- The hinge shaft of a folding table's leg frame. It turns a quarter turn with the frame at each set-up.
- Datum: middle of the shaft's axis, y along it.
- Bearings: 26 mm holes in the 1.5 mm inner walls of two rails, the walls' middles at y ±316.3. The shaft passes through them; the rails' outer walls, inner faces at y ±339.4, limit its end float.
- Legs: two 28.6 mm steel tubes with 1 mm walls, shaped to the shaft and welded at y ±274, leaning out 1.5°.
- A 19 mm steel arch is welded to it at y = 0.
- Worst load: 1500 N at each bearing.
- Coated with 60 µm of powder after welding; used in rain.
- 100,000 a year, two per table.

The shaft runs in 26 mm holes and carries a powder coat, so stock 25.4 mm tube suits: 0.6 mm of play before coating. The legs are welded to it, which calls for weldable steel; I take S355.

Each leg stands 42 mm inboard of its bearing. Bending is 1500 × 42 = 63,000 Nmm, and a 1 mm wall gives a section modulus of 450 mm³, so the stress is 140 MPa. That is well within S355, and the wall matches the legs', which makes the weld easy to balance.

The length is 677.8 mm against 678.8 mm between the outer walls. The 1 mm of float lets the frame swing freely, yet the shaft cannot leave either hole. It needs no machining: saw to length, weld, coat.

CAD program (CadQuery, mm):

```python
"""Pivot tube."""

from math import radians, tan
import cadquery as cq

RAIL_W = 25.4
RAIL_T = 1.5
PIVOT_D = 25.4
TUBE_PLAY = 1
LEG_Y = 274
SPLAY = 1.5
LEG_D = 28.575
TUBE_T = 1
LEG_PIN = 168
UPPER_T = 2.66
LOWER_T = 4.76
JOGGLE = 6
END_PLAY = 0.4
WASHER_T = 1.6
SPACER_L = 6
LEG_PIN_Y = LEG_Y + LEG_PIN * tan(radians(SPLAY))
LOWER_Y = LEG_PIN_Y + LEG_D / 2 + END_PLAY / 2 + WASHER_T + LOWER_T  # outer faces of the links of the knee brace, which lies between leg and rail
KNEE_Y = LOWER_Y + JOGGLE
UPPER_Y = KNEE_Y + WASHER_T + UPPER_T
RAIL_Y = UPPER_Y + SPACER_L + RAIL_W / 2
CROSS_L = 2 * (RAIL_Y + RAIL_W / 2 - RAIL_T)
PIVOT_L = round(CROSS_L - TUBE_PLAY, 1)
d = PIVOT_D
wall = TUBE_T
length = PIVOT_L

result = (
    cq.Workplane("XZ")
    .circle(d / 2)
    .circle(d / 2 - wall)
    .extrude(length / 2, both=True)
)
```
